Something must hold a fan's impeller on its shaft, and a fitter should be able to tighten it by hand. The datum is the hub's rear face. An M6 thread of 1 mm pitch stands 9 mm out of it, through a 6.2 mm hole.

The impeller turns at 1,280 rpm in the direction in which air drag tightens a right-hand thread. Cooling vents in the hub begin 23 mm from the axis and must stay open. A guard's ring, 19 mm in inner radius, begins 11 mm behind the datum, and the guard's flat middle lies at 18.6 mm. The yearly number is 100,000.

Two duties pull apart: a strong thread and a good grip for the fingers. So a standard steel M6 nut carries the thread, and a moulded PP body round it forms the grip.

The hexagonal pocket is 10 mm across flats and 5.2 mm deep, and opens to the rear. Tightening therefore pulls the steel nut on to the pocket's floor, 2.8 mm thick, and not out of the plastic. Until then only the press fit holds it, and plain flats can't make that fit sure: the pocket narrows to 9.89 mm at its floor, but a standard M6 nut may be only 9.78 mm across flats. Between plain flats such a nut sits 0.11 mm loose, and the shaft's end can push it out as the fitter starts the thread. So each of the pocket's six flats has a small crush rib, with 9.6 mm between opposite ribs, which grip even that nut by 0.18 mm. The ribs begin 1 mm inside the pocket's mouth, so that the nut enters square, and their ends are chamfered, so that it squeezes them and doesn't shave them off. A disc 28 mm across spreads the pressure on the hub and ends well inside the vents. Two crossed ribs, 2.5 mm wide, form four wings for the fingers. The whole is 8 mm high, which leaves 3 mm before the guard's ring, and is the same on all sides, so that it adds little imbalance.

The model, in FreeCAD:

```python
"""Impeller nut. A winged grip with a steel nut pressed in"""

from math import radians, tan
import FreeCAD as App
import Part
from FreeCAD import Vector

WALL = 2
RIB_DRAFT = 0.6
RIB_SLOPE = tan(radians(RIB_DRAFT))
NUT_THREAD, HEX_AF, HEX_H = 6, 10, 5.2  # ISO 4032 M6
NUT_D, NUT_H = 28, 8
CRUSH_D, CRUSH_GAP, CRUSH_LEAD = 1.2, 9.6, 1  # the smallest M6 nut is 9.78 across flats

Z = Vector(0, 0, 1)


def post(d, root, tip):
    """A drafted boss along z, d across at its tip."""
    length = tip - root
    return Part.makeCone(d / 2 + length * RIB_SLOPE, d / 2, length, Vector(0, 0, root))


def bar(width, length, root, tip):
    """A bar along y whose two long sides are drafted, width across at its root."""
    r = width / 2
    t = r - abs(tip - root) * RIB_SLOPE
    y = -length / 2
    profile = Part.makePolygon([
        Vector(-r, y, root),
        Vector(r, y, root),
        Vector(t, y, tip),
        Vector(-t, y, tip),
        Vector(-r, y, root),
    ])
    return Part.Face(profile).extrude(Vector(0, length, 0))


def block(size, root, tip, corner):
    """A drafted rib along z, of that size at its root."""
    length, width = size
    height = tip - root
    x, y = length / 2 - corner, width / 2 - corner
    parts = [bar(width, 2 * x, root, tip).rotated(Vector(), Z, 90)]
    # Each rounded corner is a quarter cone
    for cx, cy, angle in ((x, y, 0), (-x, y, 90), (-x, -y, 180), (x, -y, 270)):
        centre = Vector(cx, cy, root)
        cone = Part.makeCone(corner, corner - height * RIB_SLOPE, height, centre, Z, 90)
        parts.append(cone.rotated(centre, Z, angle))
    return bar(length, 2 * y, root, tip).multiFuse(parts).removeSplitter()


rib = block((NUT_D - 2, 2.5), WALL, NUT_H - 0.5, 0.8)

# The hexagon is what three bars, one for each pair of flats, have in common
flats = bar(HEX_AF, 2 * HEX_AF, NUT_H, NUT_H - HEX_H)
pocket = flats.rotated(Vector(), Z, 30)
for angle in (90, 150):
    pocket = pocket.common(flats.rotated(Vector(), Z, angle))

# A crush rib on each flat grips the steel nut; its chamfered end leads the nut in
tip, bevel = NUT_H - CRUSH_LEAD, CRUSH_D / 4
root_r = CRUSH_D / 2 + (tip - bevel - WALL) * RIB_SLOPE
crush_x = (CRUSH_GAP + CRUSH_D) / 2
crush = Part.makeCone(
    root_r, CRUSH_D / 2, tip - bevel - WALL, Vector(crush_x, 0, WALL)
).fuse(
    Part.makeCone(CRUSH_D / 2, CRUSH_D / 2 - bevel, bevel, Vector(crush_x, 0, tip - bevel))
)
for k in range(6):
    pocket = pocket.cut(crush.rotated(Vector(), Z, 30 + 60 * k))
bore = Part.makeCylinder((NUT_THREAD + 0.6) / 2, NUT_H)

nut = Part.makeCylinder(NUT_D / 2, WALL).multiFuse([
    post(HEX_AF + 5, WALL, NUT_H),
    rib,
    rib.rotated(Vector(), Z, 90),
])
nut = nut.cut(pocket).cut(bore).removeSplitter()

result = nut
Part.show(result)
```
